Two folding blades are held between a hub and this top piece, which supports the upper ends of their pivot rivets. Every aircraft has four propellers, so we need 1.2 million a year, the same for both directions of rotation.

Datum: the shoulder of the hub's central post. A spigot 4.8 mm across rises 1.4 mm from it. The rivets stand 7 mm to either side, 2.2 mm in diameter; their heads are 3.2 mm wide and 0.5 thick, with undersides 0.9 mm above the datum. Below lie the blade roots, 7.3 mm across, each with a 5.4 mm wave washer that pushes up with about 2 N.

At 9,000 rpm a blade pulls outward with about 84 N, half of it on this part. It passes through fast air, and fingers touch it when the propeller is changed.

The plate is a tie between the two rivets, with 42 N in it. Its weakest section is beside the central hole: (7.5 - 4.9) x 1.4 mm, less the rounded edges, is 3.4 mm², so the stress is 12 MPa. PA6-GF30 has ample margin there and moulds to size without a second operation.

The outline has round ends, 21.5 x 7.5 mm, and covers both blade roots and their washers. At 1.4 mm thick it ends level with the spigot and the rivet heads, which sit in recesses 0.5 mm deep. That leaves 0.9 mm under each head; the rivet bears on it with 42 / (2.2 x 0.9) = 21 MPa.

The 4.9 mm hole centres the plate on the spigot. The upper edge is rounded by 0.7 mm for air and fingers, and the underside stays flat for the washers. The plate is symmetrical, so one mould serves both directions of rotation.

The model, in OpenSCAD:

```openscad
// Hub plate.

$fn = 96;

PLATE_T = 1.4;
PROP_HALF = 3.75;
PIVOT_X = 7;
RIVET_D = 2.2;
RIVET_HEAD = [3.2, 0.5];
EDGE_R = 0.7;
HUB_R = 2.45;
eps = 0.01;

// A round end of the plate, with its top edge filleted.
module plate_end() {
    rotate_extrude()
        polygon(concat(
            [[0, 0], [PROP_HALF, 0]],
            [for (a = [0:5:90])
                [PROP_HALF - EDGE_R + EDGE_R * cos(a),
                 PLATE_T - EDGE_R + EDGE_R * sin(a)]],
            [[0, PLATE_T]]
        ));
}

module rivet_hole() {
    translate([0, 0, -eps])
        cylinder(h = PLATE_T + 2 * eps, d = RIVET_D + 0.05);
    translate([0, 0, PLATE_T - RIVET_HEAD[1]])
        cylinder(h = RIVET_HEAD[1] + eps, r = RIVET_HEAD[0] / 2 + 0.1);
}

module hub_plate() {
    difference() {
        hull()
            for (x = [-PIVOT_X, PIVOT_X])
                translate([x, 0, 0]) plate_end();
        translate([0, 0, -eps])
            cylinder(h = PLATE_T + 2 * eps, r = HUB_R);
        for (x = [-PIVOT_X, PIVOT_X])
            translate([x, 0, 0]) rivet_hole();
    }
}

hub_plate();
```
